Each post of a crane clamp's jaws is a welded box in which a leg telescopes, and this piece is the box's outer wall. It fits between two side plates 50.8 mm apart, and runs from the underside of the arm's 9.53 mm top plate down to the post's mouth, 1,040 mm below the arm's top. The leg's near face runs 10.9 mm inside the post's outer face. The leg is 95 mm deep, with 2.8 mm of play in all. Below the knee the grip squeezes this wall with about 200 kN along its length. With the leg right down, 290 mm of it stays in the post, and it presses outward near the mouth with up to 86 kN. Build 160 a year, for outdoor work.

Two loads decide this wall: the squeeze below the knee and the leg's push at the mouth. A strip 50.8 × 9.53 mm carries 200 kN at 413 MPa, which is too much for S355, so it is laser-cut from 450 HB wear steel. That thickness leaves the leg 1.4 mm of play on this side. It runs in one length of 1,030 mm, with no cross weld.

The leg would bear on the mouth's edge, where the box is weakest. So the inside falls back 1 mm over the last 45 mm. The leg's play tilts it by only 0.5 mm over that length, and it bears higher up. Both outer edges have 7 mm bevels for 100 mm up from the mouth. Filled with weld, they carry the push at about 60 MPa if it spreads over that length.

The model, in CadQuery:

```python
"""Arm front. The mouth lies at x = 0 and the outer face on z = 0."""

import math
import cadquery as cq

TOE = 1.5  # below its arms a jaw leans toward the load, and bends back under the grip: by about 20 with the legs up, 60 with them down
T10 = 9.53
STRIP_W = 50.8
FRONT_T = T10
TOP_T = T10
MOUTH_Z = -1040
MOUTH_RELIEF, MOUTH_RELIEF_L = 1, 45  # the front's inside falls back toward the mouth, so that a tilted leg bears above its edge
SEAM_BEVEL, SEAM_BEVEL_L = 7, 100  # for the corner welds up from the mouth; filled and dressed flush


def tan(degrees):
    return math.tan(math.radians(degrees))


def strip(length, width, thickness):
    return cq.Workplane("XY").box(length, width, thickness, centered=(False, True, False))


FRONT_TOP = -TOP_T - FRONT_T * tan(TOE)

relief = (
    cq.Workplane("XZ")
    .polyline([(0, FRONT_T - MOUTH_RELIEF), (MOUTH_RELIEF_L, FRONT_T), (0, FRONT_T)])
    .close()
    .extrude(STRIP_W / 2, both=True)
)
bevel = (
    cq.Workplane("YZ")
    .polyline([(STRIP_W / 2 - SEAM_BEVEL, 0), (STRIP_W / 2, 0), (STRIP_W / 2, SEAM_BEVEL)])
    .close()
    .extrude(SEAM_BEVEL_L)
)
front = (
    strip(FRONT_TOP - MOUTH_Z, STRIP_W, FRONT_T)
    .cut(relief)
    .cut(bevel)
    .cut(bevel.mirror("XZ"))
)

result = front
```
